This is the upper case of a model aircraft servo, 100,000 a year: it mounts the servo on two rails by M2 screws at 30 mm centres in a bay 12.6 mm wide, and holds the upper ends of the gear axes. Heights are from the rails' top face and x from midway between the screws: a carrier bears at 0.8 mm, four 1 mm screws with 1.9 mm heads come from above on 21.6 x 9.2 mm, a gear pin of 0.98 mm with a 1.06 mm knurl ends at x = 0, height 10.1 mm, and an output bush 6.08 mm across and 1.2 mm long has its underside at x = 5.55 mm, height 8.7 mm. Under the bush turn a gear 9.06 mm across, up to 6.8 mm, and a lug that points away from the pin at neutral and must stop at 90° either way with 59 N, while a 3.25 mm pinion turns on the pin up to 7.0 mm and a pushrod pulls with up to 31 N, 14.2 mm up.

Tabs, bearing seats and stops are moulded in one ABS piece, so one core sets the distance from pin to bush. The tabs are 1.3 mm thick with 2.4 mm holes. A pull along the case puts 31 × 14.2 / 30 = 15 N on a tab; 2.8 mm from the wall, that makes about 12 MPa. A pull across the case is harder on the tabs and has to be tested.

The gear stands higher than the flat top, so a turret 11.4 mm across rises over it, with a 5.2 mm lobe over the pinion. Their rooms, 9.5 and 3.5 mm across, leave walls of about 0.9 mm.

The pin's socket is 3.1 mm deep with a lead-in. The bush seats from inside under the roof, which takes a pull on the shaft. In the turret, the half toward the pin stays solid as a sector, and its two ends are shaped to the lug's flanks so that they meet over a face and not an edge. The screw heads sink 0.5 mm into the top.

The model, in CadQuery:

```python
"""Cover. It stands on z = 0, the rails' top face; the constants ending in _Z count from the servo's foot, 17 mm lower."""

import math
import cadquery as cq

LENGTH, WIDTH = 24.4, 12  # at the seam
SEAM_Z, TOP_Z = 17, 23.3
WALL = 1.1
DRAFT = 0.5
COVER_CORNER_R, EDGE_R, BLEND_R = 0.6, 0.2, 0.2
TAB_SPAN, TAB_T, TAB_CORNER_R, TAB_EDGE_R = 35.5, 1.3, 0.2, 0.15
TAB_HOLE_D, TAB_HOLE_PITCH = 2.4, 30  # ISO 273 medium clearance for M2
TURRET_D, TURRET_H, WAIST_R = 11.4, 3.5, 0.8
LOBE_D = 5.2
CROWN_D, CROWN_LOBE_D, CROWN_H, CROWN_WAIST_R = 9.3, 2.9, 0.5, 0.6
BOSS_D, BOSS_H = 2.3, 1.0
CROWN_Z = TOP_Z + TURRET_H + CROWN_H
SCREW_PITCH = (21.6, 9.2)
SCREW_SINK_D, SCREW_SINK = 2.0, 0.5
SCREW_HOLE_D = 1.1
COVER_COLUMN_R = 1.5
COLUMN_BLEND_R = 0.5
FLOOR_R = 0.3
MODULE = 0.3
TEETH_SUM = 37  # of each pair
CENTRES = MODULE * TEETH_SUM / 2
OUTPUT_X = CENTRES
TRAVEL = 90  # from neutral to each stop; the controller stays 10 short of them
PINION_TEETH = {0: 7, 1: 7, 2: 8, 3: 8}  # 0 is the motor's
WHEEL_TEETH = {gear + 1: TEETH_SUM - teeth for gear, teeth in PINION_TEETH.items()}  # 4 is the output gear
LEAD_IN = 0.3
SMALL_CHAMFER = 0.1
BORE_D = {0: 1.0, 1: 1.0, 2: 1.4, 3: 1.0}  # of each pinion
RUN_PLAY = 0.02  # off each shaft
PIN_D, PIN_L = BORE_D[1] - RUN_PLAY, 12
LEDGE_Z = 17.8  # where the carrier's four corner posts bear in the cover
PIN_Z = 15.1
STOP_Z, BUSH_Z = 24, 25.7  # inside the turret: the undersides of the stops and of the bush
HUB_D, LUG_FLANK, LUG_ROOT_R = 5.3, 0.13, 1.25  # the lug spans three teeth; its flanks lie beside the outer ones' tips
GEAR_ROOM_D, PINION_ROOM_D = 9.5, 3.5
BUSH_D = 6.0
BUSH_L = 1.2
SHAFT_HOLE_D = 4.9
STOP_R, LUG_RELIEF = 3.15, 0.15


def lean(height):
    """What the draft takes off a wall over that height."""
    return height * math.tan(math.radians(DRAFT))


def lug(height):
    """Thrust hub and stop lug, the lug on +X and cut off beyond the turret's wall."""
    angle = 2 * math.pi / WHEEL_TEETH[4]
    apex_x, reach = -LUG_FLANK / math.sin(angle), TURRET_D / 2
    half_width = (reach - apex_x) * math.tan(angle)
    return (
        cq.Workplane("XY")
        .polyline([(apex_x, 0), (reach, -half_width), (reach, half_width)])
        .close()
        .extrude(height)
        .union(cq.Workplane("XY").circle(HUB_D / 2).extrude(height))
        .edges("|Z")
        .edges("<X")
        .fillet(LUG_ROOT_R)
    )


def keyhole(z, big_d, small_d, waist_r):
    """A circle round the output blended into one round the gear pin."""
    big, small = big_d / 2 + waist_r, small_d / 2 + waist_r
    x = (OUTPUT_X ** 2 + small ** 2 - big ** 2) / (2 * OUTPUT_X)
    waist, output = cq.Vector(x, math.sqrt(small ** 2 - x ** 2)), cq.Vector(OUTPUT_X, 0)
    on_small, on_big = waist * (small_d / 2 / small), output + (waist - output) * (big_d / 2 / big)
    return (
        cq.Workplane("XY", origin=(0, 0, z))
        .moveTo(on_small.x, on_small.y)
        .threePointArc((-small_d / 2, 0), (on_small.x, -on_small.y))
        .radiusArc((on_big.x, -on_big.y), waist_r)
        .threePointArc((OUTPUT_X + big_d / 2, 0), (on_big.x, on_big.y))
        .radiusArc((on_small.x, on_small.y), waist_r)
        .close()
    )


def inside_outline(inset=0.0):
    return cq.Sketch().rect(LENGTH - 2 * (WALL + inset), WIDTH - 2 * (WALL + inset))


def room(mouth, inset, depth, column_r):
    """The cover's hollow, from the height of its mouth, less the corners that the screws run in."""
    section = (
        inside_outline(inset)
        .reset()
        .rarray(*SCREW_PITCH, 2, 2)
        .circle(column_r, mode="s")
        .clean()
        .reset()
        .vertices()
        .fillet(COLUMN_BLEND_R)
        .reset()
    )
    return (
        cq.Workplane("XY", origin=(0, 0, mouth))
        .placeSketch(section)
        .extrude(depth, taper=DRAFT)
        .faces(">Z")
        .edges()
        .fillet(FLOOR_R)
    )


def tabs():
    """Both tabs as one plate, blended into the cover's end walls."""
    wall_x = LENGTH / 2 - lean(TAB_T + BLEND_R)
    plate = (
        cq.Workplane("XY")
        .placeSketch(cq.Sketch().rect(TAB_SPAN, WIDTH).vertices().fillet(TAB_CORNER_R).reset())
        .extrude(TAB_T, taper=DRAFT)
        .faces(">Z")
        .edges()
        .fillet(TAB_EDGE_R)
    )
    blend = (
        cq.Workplane("XZ")
        .moveTo(-wall_x - BLEND_R, TAB_T)
        .lineTo(wall_x + BLEND_R, TAB_T)
        .radiusArc((wall_x, TAB_T + BLEND_R), BLEND_R)
        .lineTo(-wall_x, TAB_T + BLEND_R)
        .radiusArc((-wall_x - BLEND_R, TAB_T), BLEND_R)
        .close()
        .extrude(WIDTH / 2 - COVER_CORNER_R, both=True)
    )
    return plate.union(blend)


def turret():
    """Turret over the output gear, lobe over the last pinion, the crown on both and the pin's boss, each blended at its foot; z = 0 is the cover's top."""
    spread = BLEND_R + SMALL_CHAMFER / 5
    boss = cq.Workplane("XY", origin=(0, 0, TURRET_H + CROWN_H)).circle(BOSS_D / 2)
    tiers = (
        (keyhole(0, TURRET_D, LOBE_D, WAIST_R), TURRET_H, BLEND_R, EDGE_R),
        (keyhole(TURRET_H, CROWN_D, CROWN_LOBE_D, CROWN_WAIST_R), CROWN_H, BLEND_R, EDGE_R),
        (boss, BOSS_H, BLEND_R / 3, EDGE_R / 2),
    )
    stack = keyhole(0, TURRET_D + 2 * spread, LOBE_D + 2 * spread, WAIST_R - spread).extrude(-EDGE_R)
    for outline, height, blend_r, edge_r in tiers:
        stack = stack.union(outline.extrude(height, taper=DRAFT))
        foot = stack.faces("|Z").faces(">Z[-2]").val().innerWires()[0]
        stack = stack.newObject(foot.Edges()).fillet(blend_r)
        stack = stack.faces(">Z").edges().fillet(edge_r)
    return stack


def cover_skin():
    """Stands on z = 0, the underside of the tabs."""
    top = TOP_Z - SEAM_Z
    return (
        cq.Workplane("XY")
        .placeSketch(cq.Sketch().rect(LENGTH, WIDTH).vertices().fillet(COVER_CORNER_R).reset())
        .extrude(top, taper=DRAFT)
        .faces(">Z")
        .edges()
        .fillet(EDGE_R)
        .union(tabs())
        .union(turret().translate((0, 0, top)))
    )


def cover_holes():
    """Tab holes and the sinks of the screw heads."""
    holes = cq.Workplane("XY").rarray(TAB_HOLE_PITCH, 1, 2, 1).circle(TAB_HOLE_D / 2).extrude(TAB_T)
    sinks = (
        cq.Workplane("XY", origin=(0, 0, TOP_Z - SEAM_Z))
        .rarray(*SCREW_PITCH, 2, 2)
        .circle(SCREW_SINK_D / 2)
        .extrude(-SCREW_SINK)
    )
    return holes.union(sinks)


def make_cover():
    ledge, ceiling, top, stop, bush = (z - SEAM_Z for z in (LEDGE_Z, TOP_Z - WALL, TOP_Z, STOP_Z, BUSH_Z))
    cover = cover_skin().cut(cover_holes())
    # Register for the carrier, and the gear room between four screw columns
    cover = cover.cut(cq.Workplane("XY").placeSketch(inside_outline()).extrude(ledge, taper=DRAFT))
    cover = cover.cut(room(ledge, lean(ledge), ceiling - ledge, COVER_COLUMN_R))
    # The turret's room runs down through the ceiling's fillet
    mouth = ceiling - FLOOR_R
    cover = cover.cut(keyhole(mouth, GEAR_ROOM_D, PINION_ROOM_D, WAIST_R).extrude(stop - mouth, taper=DRAFT))
    # Screw holes, drafted, at their size halfway up the columns
    cover = cover.cut(
        cq.Workplane("XY")
        .rarray(*SCREW_PITCH, 2, 2)
        .circle(SCREW_HOLE_D / 2 + lean(ceiling / 2))
        .extrude(top, taper=DRAFT)
    )
    # The lug's way; the solid sector that is left has a stop at each end, shaped to the lug's flank
    height = bush + LUG_RELIEF - stop
    way = (
        cq.Workplane("XY")
        .box(TURRET_D, TURRET_D, height, centered=(False, True, False))
        .union(cq.Workplane("XY").circle(STOP_R).extrude(height))
    )
    for end in (-TRAVEL, TRAVEL):
        way = way.union(lug(height).rotate((0, 0, 0), (0, 0, 1), end))
    way = way.intersect(cq.Workplane("XY").circle(GEAR_ROOM_D / 2 - lean(stop - mouth)).extrude(height))
    cover = cover.cut(way.translate((OUTPUT_X, 0, stop)))
    # Seat of the bush, which stands proud of the roof and takes a pull on the shaft
    seat = cq.Workplane("XY", origin=(OUTPUT_X, 0, bush))
    cover = cover.cut(seat.circle(BUSH_D / 2).extrude(BUSH_L))
    cover = cover.cut(seat.circle(SHAFT_HOLE_D / 2).extrude(CROWN_Z - BUSH_Z))
    # Socket that the gear pin is pressed into, with its lead-in
    cover = cover.cut(
        cq.Workplane("XY", origin=(0, 0, stop)).circle(PIN_D / 2).extrude(PIN_Z + PIN_L - STOP_Z)
    )
    lead_in = cq.Solid.makeCone(PIN_D / 2 + SMALL_CHAMFER, PIN_D / 2, LEAD_IN, cq.Vector(0, 0, stop))
    return cover.cut(cq.Workplane(obj=lead_in))


result = make_cover()
```
